- Presses a small heat sink down onto a plug-in optical module, through a window in the roof of the module's cage.
- Heights from the circuit board, x from the cage's middle; mm.
- Heat sink: only its two middle fins are to be loaded. They are 0.9 thick, at x ±1.15, with tops at height 34.4. A module lifts the sink by 0.3. The other fins reach 33.8 and spread to x ±8.5.
- Cage: outer faces at x ±9.575. On each side, level with the middle of the sink's length, a barb is rooted at height 23.1; it is 4 wide and 1.2 long, leans out 40° and points down.
- Force wanted: a few newtons, kept over years of module changes at up to 85 °C.
- The case's cover is at height 35.6.
- Put on by hand from above, without tools.
- 24,000 a year.

A bridge of phosphor bronze, drawn 0.25 mm thick, does this in one piece: a good spring metal, stamped and bent in a die. Its back is 12 mm wide and spans 19.4 mm between the legs.

Unbent, the back would lie 0.3 mm below the fins' tops, so it already presses when the port is empty. A beam resting on its ends would have 48 × 110,000 × 0.0156 / 19.4³ = 11 N/mm. Here the ends can't tilt freely, since the legs are bent from the same strip and the cage's sides stop them from swinging inward. With legs that hinge at the barbs, 11.8 mm down, the back is 1 / (1 − 6 / (8 + 5.33 × 11.8 / 19.4)) = 2.1 times as stiff: 24 N/mm. That gives about 7 N empty and 15 N with a module in, when it is bowed by 0.6 mm. The stress is then about 360 MPa, which spring-hard bronze bears.

So the clip as drawn presses about twice as hard as wanted. Before it is made, the strip must be thinned to 0.2 mm, with its inner faces left where they are. Stiffness goes with the cube of the thickness and falls to 12 N/mm. That gives about 3 N empty and 7 N with a module in, counting the 0.07 mm by which thinner legs slip further up under the sloping barbs.

The legs run down the cage's sides. Each has a window 4.6 mm wide for the barb, and the bar below it hooks behind the barb's tip, so the spring's own pull keeps it there. Bowed fully, the back's top is at height 34.95, which leaves 0.65 mm under the cover.

The model, in FreeCAD:

```python
"""Sink clip."""

import FreeCAD as App
import Part
from FreeCAD import Vector

CAGE_T = 0.25
QSFP_W, QSFP_H, QSFP_ROW = 18.65, 8.8, 17.8
QSFP_HALF = (QSFP_W + CAGE_T) / 2  # to the middle of a side wall
QSFP_LOW = QSFP_H + 2 * CAGE_T
QSFP_TOP = QSFP_ROW + QSFP_LOW
BARB_W = 4
BARB_HOOK = 0.65
RIDER_H = 6.7
RIDGE_H = RIDER_H + 0.6
CLIP_W, CLIP_R, CLIP_PRELOAD = 12, 0.8, 0.3  # drawn unbent, this far into the fins
CLIP_BARB_Z = QSFP_TOP - 4


def centred_box(width, depth, height, z):
    """Box centred on the z axis, standing on z."""
    return Part.makeBox(width, depth, height, Vector(-width / 2, -depth / 2, z))


def rounded_block(width, height, z, r):
    """Block as wide as the clip, standing on z, with its two upper edges along y rounded."""
    block = centred_box(width, CLIP_W, height, z)
    upper = [
        e for e in block.Edges
        if e.BoundBox.ZMin > z + height - 0.001 and e.BoundBox.XLength < 0.001
    ]
    return block.makeFillet(r, upper)


x, z, hook = QSFP_HALF + CAGE_T, QSFP_TOP + RIDGE_H - CLIP_PRELOAD + CAGE_T / 2, CLIP_BARB_Z - BARB_HOOK
bottom = hook - 2

outside = rounded_block(2 * x + CAGE_T, z + CAGE_T / 2 - bottom, bottom, CLIP_R + CAGE_T)
inside = rounded_block(2 * x - CAGE_T, z - CAGE_T / 2 - bottom, bottom, CLIP_R)
barb_windows = centred_box(2 * (x + 1), BARB_W + 0.6, CLIP_BARB_Z + 1 - hook, hook)

result = outside.cut(inside).cut(barb_windows)
Part.show(result)
```
